Design the first nozzle of an air ejector. It turns compressed air into the jet that draws a lifter's vacuum.

- Datum: the flat wall on which it seals, z along the jet, mm. Air at 0.6 MPa comes through a 4 mm hole in that wall, on the axis.
- It is sealed to the wall by an O-ring, 5 bore and 1.5 cord, and is pressed against the wall from downstream.
- It is put in from downstream through a 10 mm reamed bore, which ends at z 14. From there to the wall it stands in an open room of suction air.
- The next stage is guided by the reamed bore and begins at z 4 with an 8 mm socket, 8 deep, which must hold this part in line. Four side windows of 4 mm, centred at z 9.5, let suction air into that socket; the jet must start among them and leave the air room to pass.
- The next stage's throat is 2.6.
- Air use: 120 Nl/min at most.
- 300 a year, three to a lifter.

The throat sets the air use: 1.3 mm passes about 1.75 Nl/s at 0.6 MPa, or 105 Nl/min. Everything else is round and on one axis, so the piece is turned from free-cutting C360 brass in two set-ups.

The upstream end has a 7.9 seat, 1.15 deep, for the O-ring. Against the flat wall this squeezes the 1.5 cord by 0.35, or 23 percent, and the ring never slides past an edge.

The barrel is 9.95, to pass through the 10 bore, and 4 long. A 7.95 spigot, 3 long, enters the next stage's socket, which centres this part. Beyond that the part narrows to a 4 mm nose whose tip lies at z 10, among the windows, so suction air has a 2 mm ring to flow through.

A 4 mm bore leads to the throat by the drill's own point. The jet leaves through a 1.8 mm opening, 1.5 deep.

The model, in CadQuery:

```python
"""Drive nozzle."""

import math
import cadquery as cq

DRILL_POINT = 118
d, length, mouth, mouth_depth = 9.95, 4, 4, 5
throat, exit_d, spigot_d, nose_d, nose_l = 1.3, 1.8, 7.95, 4, 6
NOZZLE_CHAMFER, JET_EXIT_DEPTH, CARTRIDGE_SPIGOT_L = 0.3, 1.5, 3
RING_SEAT_D = 7.9
RING_SEAT_DEPTH = 1.15
POINT_SLOPE = 1 / math.tan(math.radians(DRILL_POINT / 2))


def half_section(points):
    """The half section (radius, z) of a round piece."""
    return cq.Workplane("XZ").polyline(points).close()


def drilled(d, depth):
    """What a drill takes out below z = 0, with its point."""
    points = [(0, 0), (d / 2, 0), (d / 2, -depth), (0, -depth - d / 2 * POINT_SLOPE)]
    return half_section(points).revolve(360, (0, 0, 0), (0, 1, 0))


def nozzle_outside():
    """The outer profile (radius, z) from the upstream end on."""
    r, c = d / 2, NOZZLE_CHAMFER
    spigot, step, nose, tip = spigot_d / 2, length + CARTRIDGE_SPIGOT_L, nose_d / 2, length + nose_l
    return [(r - c, 0), (r, c), (r, length - c), (r - c, length), (spigot, length), (spigot, step - c), (spigot - c, step), (nose, step), (nose, tip - c), (nose - c, tip)]


# the air runs along +z
tip = length + nose_l
result = (
    half_section([(0, 0), *nozzle_outside(), (0, tip)])
    .revolve(360, (0, 0, 0), (0, 1, 0))
    .cut(cq.Workplane("XY").circle(throat / 2).extrude(tip))
    .cut(drilled(mouth, mouth_depth).rotate((0, 0, 0), (1, 0, 0), 180))
    .cut(cq.Workplane("XY").circle(RING_SEAT_D / 2).extrude(RING_SEAT_DEPTH))
    .cut(drilled(exit_d, JET_EXIT_DEPTH).translate((0, 0, tip)))
)
```
